Inside a fire nozzle, a central M12 stem holds a baffle in the stream. Design the part that carries the stem from the barrel and lets 80 L/s past. It sits in a 95.4 mm bore, between a shoulder on the downstream side, where the waterway narrows to 77.9 mm, and a circlip upstream; they leave 12.15 mm between them. The water pushes the baffle downstream with up to 3.5 kN. The nozzle's outlet gap is about 1,830 mm², and nothing before it should choke the flow. The water may be dirty or salt. Each robot has one, and 100 are built a year.

The push goes downstream, so the shoulder takes it and the circlip only keeps the part from falling back. A ring of 95 mm rests on the shoulder, and its 77.9 mm opening is flush with the waterway. Three vanes 8 mm wide lead to a 28 mm hub with a 12.5 mm hole for the stem. Three is the fewest that hold it steady in every direction, and they also straighten the stream.

About 3,500 mm² stays open, nearly twice the outlet gap. Each vane carries 1.17 kN over 25 mm. Fixed at both ends and 12 mm deep, it sees about 76 MPa, comfortable for 304.

The shape is flat, so a laser cuts it from plate, with no pattern to pay for at 100 a year. Rolled plate varies too much for a pocket with 0.15 mm of play, so I cut it from 15 mm stock and face it to 12. The circlip then always finds its groove.

CAD program (build123d, mm):

```python
"""Spider. Three vanes carry the baffle's stem and straighten the stream. It is faced to fit between the barrel's shoulder and the circlip"""

from build123d import *

PIPE_D = 88.9
PIPE_WALL = 5.5
PIPE_BORE = PIPE_D - 2 * PIPE_WALL
SPIDER_T = 12
SPIDER_D = 95


def pierce(places, d):
    """Cuts round holes into the sketch that is being drawn."""
    with Locations(*places):
        Circle(d / 2, mode=Mode.SUBTRACT)


stock = 0

with BuildPart() as spider:
    with BuildSketch():
        Circle(SPIDER_D / 2)
        Circle(PIPE_BORE / 2, mode=Mode.SUBTRACT)
        Circle(14)
        with PolarLocations(26, 3):
            Rectangle(34, 8)
        pierce([(0, 0)], 12.5)
    extrude(amount=SPIDER_T + stock)

result = spider.part
```
